A photomultiplier lies in a 27.5 mm bore, cushioned by a sponge ring at its window. This part closes the bore's front, presses the ring, and lets a light guide through.

Datum: the bore's axis at its mouth; z into the bore.
- The ring is 27 mm outside, 20 mm inside and 8 mm thick. Fitted, it must be 5.3 mm thick, with the tube's window at z = 10.3. A tube may be 1.5 mm longer.
- The light guide, 5.9 mm across, comes out of a bend of 12 mm radius (to its middle line), runs on the axis from z = 3 and ends at z = 8.5. At the mouth its middle still lies 0.4 mm off the axis, on the side away from the screw. It must not be touched.
- A flat block covers the mouth. One M3 screw through it, 7.5 mm from the axis, reaches 5 mm past z = 0 and holds this part.
- No light may pass round this part's outer edge to the window.
- Quantity: 100 a year.

All its working faces are round and share one axis, so the cap is turned from 6061-T6 bar in one chucking and anodised black. Only the off-centre thread is made afterwards, in a jig.

A disc of 27.45 mm fills the bore with 0.05 mm of play. It is 5 mm thick, so its inner face squeezes the ring from 8 to 5.3 mm. A spigot of 20 mm enters the ring's bore by 3.5 mm and centres it; disc and ring together block stray light.

The spigot ends level with the guide at z = 8.5, which leaves 1.8 mm to the window, and still 0.3 mm if a long tube takes all its extra length forward. It also gives the blind M3 thread its depth, which the disc alone lacks. An 8 mm hole passes the guide with about 1 mm of room all round where it runs straight, and 0.5 mm at the mouth, on the inside of its bend.

CAD program (CadQuery, mm):

```python
"""Tube cap. It closes the bore round the light guide, and presses the front ring."""

from math import radians, tan
import cadquery as cq

PITCH = 0.5
SLIP = 0.05
LEAD_IN = 0.4
HEAD_Y = (-11, 9)
BORE_D = 27.5
CAP_T = 5
RING_SEAT = 3.5
RING = (20, 27)
HEAD_FIX_Z = 7.5
CAP_FIX_D, CAP_FIX_LENGTH = 3, 25  # ISO4762 M3x25
GUIDE_WAY = 8


def tapped(d, depth):
    """The threads for a screw, in a blind hole that ends in the drill's point."""
    drill = d - PITCH
    drill_depth = depth + 2 * PITCH
    point = drill / 2 / tan(radians(70))
    return (
        cq.Workplane("XZ")
        .polyline([
            (0, 0),
            (d / 2, 0),
            (d / 2, depth),
            (drill / 2, depth),
            (drill / 2, drill_depth),
            (0, drill_depth + point),
        ])
        .close()
        .revolve(360, (0, 0, 0), (0, 1, 0))
    )


grip = HEAD_Y[1] - HEAD_Y[0]
thread = tapped(CAP_FIX_D, CAP_FIX_LENGTH - grip + 2 * PITCH)

cap = (
    cq.Workplane("XY")
    .circle((BORE_D - SLIP) / 2)
    .extrude(CAP_T)
    .edges("%CIRCLE")
    .chamfer(LEAD_IN)
)
ring_boss = cq.Workplane("XY").workplane(offset=CAP_T).circle(RING[0] / 2).extrude(RING_SEAT)
guide_way = cq.Workplane("XY").circle(GUIDE_WAY / 2).extrude(CAP_T + RING_SEAT)

result = cap.union(ring_boss).cut(guide_way).cut(thread.translate((HEAD_FIX_Z, 0, 0)))
```
